A tunnel sprayer's travel gearbox hangs under a cross beam, and this part joins the two. The beam is a steel hollow section 80 mm wide with a flat underside; the gearbox, centred below it, has a flat top pad of 300 mm along the beam by 200 mm across and 15 mm thick, with four clearance holes at 240 x 156 mm for M12 x 30 bolts put in from below. Gearbox and motor weigh about 100 kg, the drive shaft runs across the beam and puts up to 920 Nm on the housing in either direction, the place is wet and muddy, and 60 are needed a year.

The bolts sit 78 mm either side of the beam's middle, but the beam is only 40 mm wide on each side. They can't go into the beam itself, so a plate has to carry them out past its edges.

I laser-cut it from S355 to the gearbox pad's own outline, 300 x 200 mm, and weld it to the beam. Four M12 holes are drilled and tapped right through.

The thickness is 15 mm. An M12 x 30 bolt through the 15 mm pad then uses the full thread and ends flush. The torque puts 920 / 0.24 = 3.8 kN on each pair of bolts, so about 2.2 kN on one bolt with its share of the weight. On a lever of 38 mm and a strip 68 mm wide, as the plate ends 30 mm beyond the bolt, that bends the plate to about 33 MPa, which leaves plenty for shocks.

The model, in CadQuery:

```python
"""Gearbox seat."""

import cadquery as cq

BOX_SEAT, BOX_BOLTS = (300, 200, 15), (240, 156)

size = BOX_SEAT
d = 12

result = (
    cq.Workplane("XY")
    .box(*size, centered=(True, True, False))
    .edges("|Z")
    .fillet(10)
    .faces(">Z")
    .workplane(origin=(0, 0, size[2]))
    .rarray(*BOX_BOLTS, 2, 2)
    .hole(d)
)
```
